Everything in the robot's head hangs on this part. Take x forward and y left from the neck's centre line, and z from the top of the two links that carry the part.

- Links: M4 threads at x = ±8, y = ±37.8.
- Upper shell: three 8 mm posts with M4 threads stand on the part at (-75, 0) and (28, ±56).
- Lower shell: blocks at z = 0 for 2.9 mm tapping screws at (-54, ±106) and (-36, ±106).
- Face display, 170 g: its back is at x = 82, with M3 threads at y = ±50, z = -22.
- The nod motor, 31.5 mm across, stands up from below with its axis at y = -10.5 and its top at z = -1. The part swings 16.5 degrees each way past it, about an axis at z = -93. The motor's lead, 4 mm thick, rises beside it at x = -8, out to y = 19, passes up through the part and bends over into the motor's top.

The whole head weighs about 1.6 kg. We build 150 a year.

Links, posts and blocks all meet at one height, and only the display needs an upright face. So this is one flat plate with one fold: 3.04 mm aluminium sheet, laser-cut with all its holes, then bent down at the front. The flange's front face lies at x = 82 and takes the display's two screws.

The motor needs a window. Its top edge lies 93.3 mm from the axis, so in passing it would rub on a closed plate at 93, and its lead goes right through. The lead sets the length, for when fully swung the motor's far edge is 9 mm under the plate. The lead stands out to x = -10, and at the plate's top, 96 mm from the axis, a swing of 16.5 degrees takes it to 10 / cos 16.5 + 96 x tan 16.5 = 39 mm. The window runs to x = ±44, which leaves 5. Across, it goes from y = -29 to 24, which takes in the motor and its lead and leaves solid metal under the link screws.

The outline follows the fixings. The plate is 132 mm wide at the front, has two wings out to y = ±114 for the lower shell's blocks, and narrows to a tail under the rear post.

CAD program (CadQuery, mm):

```python
"""Head plate. x and y are the brief's, but z = 0 lies 56 below the top of the links."""

import math
import cadquery as cq

SIDES = (-1, 1)  # right, left
CLEAR = {3: 3.4, 4: 4.5, 5: 5.5, 6: 6.6}  # clearance holes
SHEET = 3.04
BAR = 9.53


def corners(x, y, at=(0, 0)):
    return [(at[0] + i * x, at[1] + j * y) for i in SIDES for j in SIDES]


LINK_Y = 33
LINK_TOP = 56
LINK_SCREW = 8
DISPLAY_X = 82
DISPLAY_SCREWS = [(-50, 34), (50, 34)]
CROWN_POSTS, HEAD_BLOCK_SCREWS = [(-75, 0), (28, -56), (28, 56)], [(-54, 106), (-36, 106)]

LINK_SCREWS = corners(LINK_SCREW, LINK_Y + BAR / 2)
BLOCK_SCREWS = [(x, s * y) for s in SIDES for x, y in HEAD_BLOCK_SCREWS]

level, front = LINK_TOP + SHEET / 2, DISPLAY_X - SHEET / 2
inside = SHEET + 1
outside = inside + SHEET

# the bent sheet, seen from the side
frame = (
    cq.Workplane("XZ")
    .moveTo(-100, LINK_TOP)
    .lineTo(DISPLAY_X - SHEET - inside, LINK_TOP)
    .tangentArcPoint((inside, -inside))
    .lineTo(DISPLAY_X - SHEET, 22)
    .lineTo(DISPLAY_X, 22)
    .lineTo(DISPLAY_X, LINK_TOP + SHEET - outside)
    .tangentArcPoint((-outside, outside))
    .lineTo(-100, LINK_TOP + SHEET)
    .close()
    .extrude(130, both=True)
)

# the outline from above: (x, y, corner radius) each
half = [(100, 66, 0), (-10, 66, 10), (-28, 114, 5), (-62, 114, 5), (-66, 30, 12), (-88, 14, 6)]
outline = (
    cq.Workplane("XY")
    .polyline([(x, y) for x, y, r in half] + [(x, -y) for x, y, r in reversed(half)])
    .close()
    .extrude(100)
)
for x, y, radius in half[1:]:
    outline = (
        outline.edges("|Z")
        .filter(lambda e: math.hypot(e.Center().x - x, abs(e.Center().y) - y) < 0.01)
        .fillet(radius)
    )
frame = frame.intersect(outline)

# the servo's motor and the leads
window = (
    cq.Workplane("XY", origin=(0, -2.5, LINK_TOP - 1))
    .rect(88, 53)
    .extrude(10)
    .edges("|Z")
    .fillet(6)
)
frame = frame.cut(window)

top = cq.Workplane("XY", origin=(0, 0, level))
frame = (
    frame
    .cut(top.pushPoints(LINK_SCREWS + CROWN_POSTS).circle(CLEAR[4] / 2).extrude(3, both=True))
    .cut(top.pushPoints(BLOCK_SCREWS).circle(CLEAR[3] / 2).extrude(3, both=True))
    .cut(
        cq.Workplane("YZ", origin=(front, 0, 0))
        .pushPoints(DISPLAY_SCREWS)
        .circle(CLEAR[3] / 2)
        .extrude(3, both=True)
    )
)

result = frame
```
